On the rear end of a rotary table's spindle, a nut holds the inner ring of a tapered roller bearing against its spacer. Just behind it a dry friction brake must stay free of grease and oil, so a lip seal has to run here too.

Distances are from the bearing's rear face.

- Spindle: M75 x 2 thread from 2 mm to the spindle's end at 12 mm.
- Lip seal for a 100 mm shaft, 12 mm wide, in a fixed housing over the same length. Its lip runs at 3 mm and is pushed on from behind after the nut is tight.
- The brake disc lies at 14 mm and must not be touched.
- Axial force: allow 5 kN. The table reverses often, at up to about 17 rpm.
- It must be tightened from behind.
- Yearly need: 300.

The seal and the thread share the same 12 mm of length, so I let the nut's rim be the seal's track. A separate sleeve would need room that is not there.

The nut is 100 mm in diameter and 12 mm long, ending level with the spindle, 2 mm short of the brake disc. A lip wears a groove in soft steel, so I turn it from wear steel bar of 450 HB and grind the rim; no hardening follows.

The seal comes on from behind. That edge has a taper 2.7 mm deep and 5.8 mm long, about 25°, so the lip is not cut. It leaves over 5 mm of full diameter, with the lip in the middle of it.

Four 5 mm holes in the rear face, on an 85 mm circle, take a pin spanner, as flats or slots would spoil the track. The thread engages over 10 mm, where 5 kN shears it at about 4 MPa. Thread lock keeps it from turning back.

The model, in CadQuery:

```python
"""Preload nut. Its rim is the track of the inner seal, which keeps oil and grease off the brake.

z runs rearward along the spindle; the bearing's rear face is at z = 106.
"""

import cadquery as cq

EDGE = 0.5
SPINDLE_END = 118
INNER_SEAL = (100, 120, 12)
REAR_BEARING = (75, 105, 20, 16)
REAR_AT = 86
NUT_AT = REAR_AT + REAR_BEARING[2]
NUT_PCD = 85
PIN_D = 5

NUT_LEAD = (INNER_SEAL[0], SPINDLE_END, 2.7, -5.8)

rim = INNER_SEAL[0] / 2
bore = REAR_BEARING[0] / 2
_, _, depth, length = NUT_LEAD

# The half section, with its edges broken and the taper on the rim
nut = (
    cq.Workplane("XZ")
    .polyline([
        (bore + EDGE, NUT_AT),
        (rim - EDGE, NUT_AT),
        (rim, NUT_AT + EDGE),
        (rim, SPINDLE_END + length),
        (rim - depth, SPINDLE_END),
        (bore + EDGE, SPINDLE_END),
        (bore, SPINDLE_END - EDGE),
        (bore, NUT_AT + EDGE),
    ])
    .close()
    .revolve(360, (0, 0, 0), (0, 1, 0))
)

nut = (
    nut.faces(">Z")
    .workplane(origin=(0, 0, SPINDLE_END))
    .polarArray(NUT_PCD / 2, 0, 360, 4)
    .hole(PIN_D, PIN_D)
)

result = nut
```
